- Front end of a servo motor: joins stator, front bearing and the customer's machine. 10,000 a year.
- Datum: the stator's front face; heights run towards the machine.
- Machine: mounting face at 16.5 mm, 80 mm square; four M6 bolts on a 90 mm circle on the diagonals, put in from the stator side.
- Stator: 80 mm square, corners notched to 52 mm flats; 74 mm register, 1.5 mm deep. Four M4 bolts at (34.5, 20.5) and quarter turns stand 6.5 mm out; a 4 mm dowel at (20.5, 34.5) stands 3.5 mm out.
- Bearing 32 x 9 mm, from 5 to 14 mm; a shim and a cap's 2.2 mm spigot follow in the same bore. Four M3 cap screws on a 52 mm circle, on the axes, reach 5.1 mm deep.
- Live coil ends reach 3.8 mm high, and a ring of wire round them, 64.8 to 65.7 mm across, 5.4 mm; keep 2.5 mm off. A plastic wall just inside that ring reaches 6.5 mm.
- The rotor, 40 mm across, turns inside the stator and reaches 1 mm high; its 19 mm shaft runs on from there to the bearing.
- Loads: 332 N radial; 118 N outwards through the cap screws. The frame reaches 80 °C.

The bracket has to hold a bearing true to a stator register and still leave a deep room for the coils. At 10,000 a year that suits a die casting in A380, with only the working faces cut.

The flange is 9.5 mm thick, with 12.5 mm spot faces for the M6 washers. Behind it the body follows the stator's notches, so bolts and key get in.

Inside, a 4 mm web carries the bearing hub, stiffened by four ribs 3 mm thick and 4 mm high. The ribs end 8.5 mm above the stator, 3.1 mm clear of the highest live wire. Blind M3 threads sit in bosses on the same lines, which end 6.5 mm above the stator, 2.7 mm off the coil ends.

The 32.012 mm bore runs straight from the mounting face to a 2 mm shoulder with a 28 mm opening, so bearing and cap share one bore. A 73.99 mm spigot, 1.3 mm high, enters the register without touching its bottom. M4 threads are 9 mm deep for 6.5 mm of bolt.

The model, in FreeCAD:

```python
"""Front bracket."""

import math
import FreeCAD as App
import Part
from FreeCAD import Vector

FRAME = 80
FLAT = 52  # between two corner notches
NOTCH_R = 6
LOBE_R = 2.5
REAR_Z = 19.5
REAR_L = 18
FRONT_L = 16.5
SHEET = 0.5
END_SHEETS = 3
CORE_SHEETS = 36  # the stator's toothed sheets; their stamping tool adds or drops one to hold the stack within 0.25
CORE_L = CORE_SHEETS * SHEET
STACK_Z = REAR_Z + REAR_L
CORE_Z = STACK_Z + END_SHEETS * SHEET
FRONT_Z = CORE_Z + CORE_L + END_SHEETS * SHEET
DRAFT = 1
CORE_DRAFT = 2.5
STOCK = 0.5
CAST_R = 0.8
LEAD_IN = 0.4
LOCATING_SLIP = 0.01
H7 = 0.012
PITCH = {2.5: 0.45, 3: 0.5, 4: 0.7}
FLANGE_T = 9.5
FLANGE_CORNER_D = 106
MOUNT_CIRCLE, MOUNT_HOLE = 90, 6.6
MOUNT_SEAT_D, SPOT_FACE = 12.5, 0.2  # for an ISO 7089 M6 washer
REGISTER_D, SPIGOT_H, SPIGOT_WALL, SPIGOT_LEAD = 74, 1.3, 1.3, 0.3
POCKET_D, POCKET_R = REGISTER_D - 2 * SPIGOT_WALL, 1.5
WEB = 4
RIB_T = 3
FRONT_RIB_H = 4
HUB_WALL = 3
TIE_AT = (34.5, 20.5)
TIE_THREAD = 9
DOWEL_AT = TIE_AT[::-1]
DOWEL_D = 4
DOWEL_DEPTH = 5
FRONT_BEARING = (15, 20.4, 32, 9)  # 6002: bore, inner ring, outside, width
FRONT_BEARING_Z = 63.5
SHOULDER_D, SHOULDER_T = 28, 2
CAP_CIRCLE, CAP_THREAD, CAP_BOSS_D, CAP_BOSS_H = 52, 6, 8, 6
FRONT_SEAT_Z = FRONT_BEARING_Z - FRONT_Z
FRONT_HUB_Z = FRONT_SEAT_Z - SHOULDER_T


def slope(degrees):
    return math.tan(math.radians(degrees))


def polar(radius, degrees, *z):
    return (radius * math.cos(math.radians(degrees)), radius * math.sin(math.radians(degrees)), *z)


def quartered(x, y):
    """A point and its three copies, a quarter turn apart."""
    return [(x, y), (-y, x), (-x, -y), (y, -x)]


TIES = quartered(*TIE_AT)
COVER_SCREWS = quartered(*DOWEL_AT)
MOUNTS = quartered(*polar(MOUNT_CIRCLE / 2, 45))
CAP_SCREWS = quartered(CAP_CIRCLE / 2, 0)
ORIGIN = Vector(0, 0, 0)
X_AXIS = Vector(1, 0, 0)
Z_AXIS = Vector(0, 0, 1)


def rounded_wire(corners):
    """A closed wire around (point, radius) corners."""
    arcs = []
    for i, (point, radius) in enumerate(corners):
        if not radius:
            arcs.append((point, None, point))
            continue
        before = (corners[i - 1][0] - point).normalize()
        after = (corners[(i + 1) % len(corners)][0] - point).normalize()
        half = before.getAngle(after) / 2
        reach = radius / math.tan(half)
        middle = point + (before + after).normalize() * (radius / math.sin(half) - radius)
        arcs.append((point + before * reach, middle, point + after * reach))
    edges = []
    for i, (start, middle, end) in enumerate(arcs):
        if middle is not None:
            edges.append(Part.Arc(start, middle, end).toShape())
        edges.append(Part.LineSegment(end, arcs[(i + 1) % len(arcs)][0]).toShape())
    return Part.Wire(edges)


def half_section(points, rounded=(), radius=POCKET_R):
    """A (radius, height) outline to revolve about Z, with the listed corners rounded."""
    corners = [(Vector(r, 0, z), radius if i in rounded else 0) for i, (r, z) in enumerate(points)]
    return Part.Face(rounded_wire(corners))


def draft_inset(z):
    """How far the draft has brought the outside in at a height."""
    return (FRONT_L + STOCK - z) * slope(DRAFT)


def frame_outline(z):
    """The square of the frame, notched at the corners for the mounting bolts."""
    inset = draft_inset(z)
    far, near = FRAME / 2 - inset, FLAT / 2 - inset
    lobe, notch = LOBE_R - inset, NOTCH_R + inset
    quarters = zip(quartered(far, near), quartered(near, near), quartered(near, far))
    corners = []
    for first, inner, last in quarters:
        corners += [(Vector(*first, z), lobe), (Vector(*inner, z), notch), (Vector(*last, z), lobe)]
    return rounded_wire(corners)


def flange_outline(z):
    """The square of the flange, with its corners cut by a circle and rounded."""
    inset = draft_inset(z)
    side, corner_r, lobe = FRAME / 2 - inset, FLANGE_CORNER_D / 2 - inset, LOBE_R - inset
    x, reach = FRAME / 2 - LOBE_R, FLANGE_CORNER_D / 2 - LOBE_R  # the centre of a rounding
    y = math.sqrt(reach ** 2 - x ** 2)
    angle = math.degrees(math.atan2(y, x))
    dx, dy = polar(lobe, angle / 2)
    first = [Vector(side, y, z), Vector(x + dx, y + dy, z), Vector(*polar(corner_r, angle, z))]
    last = [Vector(p.y, p.x, z) for p in reversed(first)]
    quarter = [
        Part.LineSegment(Vector(side, -y, z), first[0]).toShape(),
        Part.Arc(*first).toShape(),
        Part.Arc(first[-1], Vector(*polar(corner_r, 45, z)), last[0]).toShape(),
        Part.Arc(*last).toShape(),
    ]
    return Part.Wire([edge.rotated(ORIGIN, Z_AXIS, turn) for turn in (0, 90, 180, 270) for edge in quarter])


def drilled_depth(size, thread):
    return thread + 2 * PITCH[size]


def tapped_hole(size, thread):
    """A blind tapped hole that runs down from the origin."""
    depth = drilled_depth(size, thread)
    hole = Part.makeCylinder(size / 2, thread, Vector(0, 0, -thread))
    drill = Part.makeCylinder((size - PITCH[size]) / 2, depth, Vector(0, 0, -depth))
    return hole.fuse(drill).removeSplitter()


def core_pin(d, length):
    """A tapered pin of the die that runs down from the origin."""
    return Part.makeCone(d / 2 - length * slope(CORE_DRAFT), d / 2, length, Vector(0, 0, -length))


def creases(part):
    """The edges at which two faces meet at an angle."""
    found = []
    for edge in part.Edges:
        middle = edge.valueAt((edge.FirstParameter + edge.LastParameter) / 2)
        normals = [face.normalAt(*face.Surface.parameter(middle)) for face in part.ancestorsOfType(edge, Part.Face)]
        if abs(normals[0].dot(normals[-1])) < math.cos(math.radians(20)):
            found.append(edge)
    return found


def winding_room(floor, hub_end, hub_d, ribs, rib_h, bosses=()):
    """The room in a bracket for the coil ends, from the stack face up to the web, less the hub, ribs and bosses."""
    mouth, lean = -SPIGOT_H - STOCK, slope(CORE_DRAFT)
    room = half_section([(0, mouth), (POCKET_D / 2, mouth), (POCKET_D / 2 - (floor - mouth) * lean, floor),
                         (hub_d / 2 + (floor - hub_end) * lean, floor), (hub_d / 2, hub_end), (0, hub_end)],
                        rounded=(2, 3)).revolve(ORIGIN, Z_AXIS, 360)

    def rib_outline(z):
        inset = (floor - z) * lean
        x1, x2, y = (hub_d - HUB_WALL) / 2 + inset, REGISTER_D / 2 - inset, RIB_T / 2 - inset
        return Part.makePolygon([Vector(x1, -y, z), Vector(x2, -y, z), Vector(x2, y, z), Vector(x1, y, z), Vector(x1, -y, z)])

    rib = Part.makeLoft([rib_outline(floor), rib_outline(floor - rib_h)], True, True)
    for angle in ribs:
        room = room.cut(rib.rotated(ORIGIN, Z_AXIS, angle))
    for x, y in bosses:
        room = room.cut(core_pin(CAP_BOSS_D, CAP_BOSS_H).translated(Vector(x, y, floor)))
    edges = [e for e in creases(room) if hub_end + 1 < e.CenterOfMass.z < floor + 1]
    return room.makeFillet(CAST_R, edges)


def front_casting():
    """The front bracket with its faces and spigot turned. The stack face is z = 0."""
    flange_z = FRONT_L - FLANGE_T
    casting = Part.makeLoft([frame_outline(FRONT_L), frame_outline(0)], True, True)
    casting = casting.fuse(Part.makeCylinder(FRAME, FLANGE_T + STOCK, Vector(0, 0, flange_z)))
    # the frame's outline on the underside of the flange
    edges = [e for e in casting.Edges
             if e.Length < FRAME and all(abs(v.Z - flange_z) < 0.001 for v in e.Vertexes)]
    casting = casting.makeFillet(1, edges)
    casting = casting.common(Part.makeLoft([flange_outline(FRONT_L), flange_outline(0)], True, True))

    r = (REGISTER_D - LOCATING_SLIP) / 2
    spigot = half_section([(0, -SPIGOT_H), (r - SPIGOT_LEAD, -SPIGOT_H), (r, SPIGOT_LEAD - SPIGOT_H), (r, 0), (0, 0)])
    casting = casting.fuse(spigot.revolve(ORIGIN, Z_AXIS, 360)).removeSplitter()

    casting = casting.cut(winding_room(FRONT_L - WEB, FRONT_HUB_Z, FRONT_BEARING[2] + 2 * HUB_WALL,
                                       (0, 90, 180, 270), FRONT_RIB_H, CAP_SCREWS))
    pin = core_pin(DOWEL_D - LEAD_IN, drilled_depth(4, TIE_THREAD) + STOCK).rotated(ORIGIN, X_AXIS, 180)
    for x, y in COVER_SCREWS:
        casting = casting.cut(pin.translated(Vector(x, y, -STOCK)))
    return casting


FRONT_BORE = [((FRONT_BEARING[2] + H7) / 2 + LEAD_IN, FRONT_L), ((FRONT_BEARING[2] + H7) / 2, FRONT_L - LEAD_IN),
              ((FRONT_BEARING[2] + H7) / 2, FRONT_SEAT_Z), (SHOULDER_D / 2, FRONT_SEAT_Z), (SHOULDER_D / 2, FRONT_HUB_Z - 1)]

bracket = front_casting()
bore = half_section([(0, FRONT_L), *FRONT_BORE, (0, FRONT_BORE[-1][1])])
bracket = bracket.cut(bore.revolve(ORIGIN, Z_AXIS, 360))
for x, y in MOUNTS:
    bracket = bracket.cut(Part.makeCylinder(MOUNT_HOLE / 2, FLANGE_T, Vector(x, y, FRONT_L - FLANGE_T)))
for x, y in CAP_SCREWS:
    bracket = bracket.cut(tapped_hole(3, CAP_THREAD).translated(Vector(x, y, FRONT_L)))
for x, y in MOUNTS:
    bracket = bracket.cut(Part.makeCylinder(MOUNT_SEAT_D / 2, FRONT_L - FLANGE_T + SPOT_FACE, Vector(x, y, 0)))
tie_hole = tapped_hole(4, TIE_THREAD).rotated(ORIGIN, X_AXIS, 180)
for x, y in TIES:
    bracket = bracket.cut(tie_hole.translated(Vector(x, y, 0)))
bracket = bracket.cut(Part.makeCylinder(DOWEL_D / 2, DOWEL_DEPTH, Vector(*DOWEL_AT, 0)))

result = bracket
Part.show(result)
```
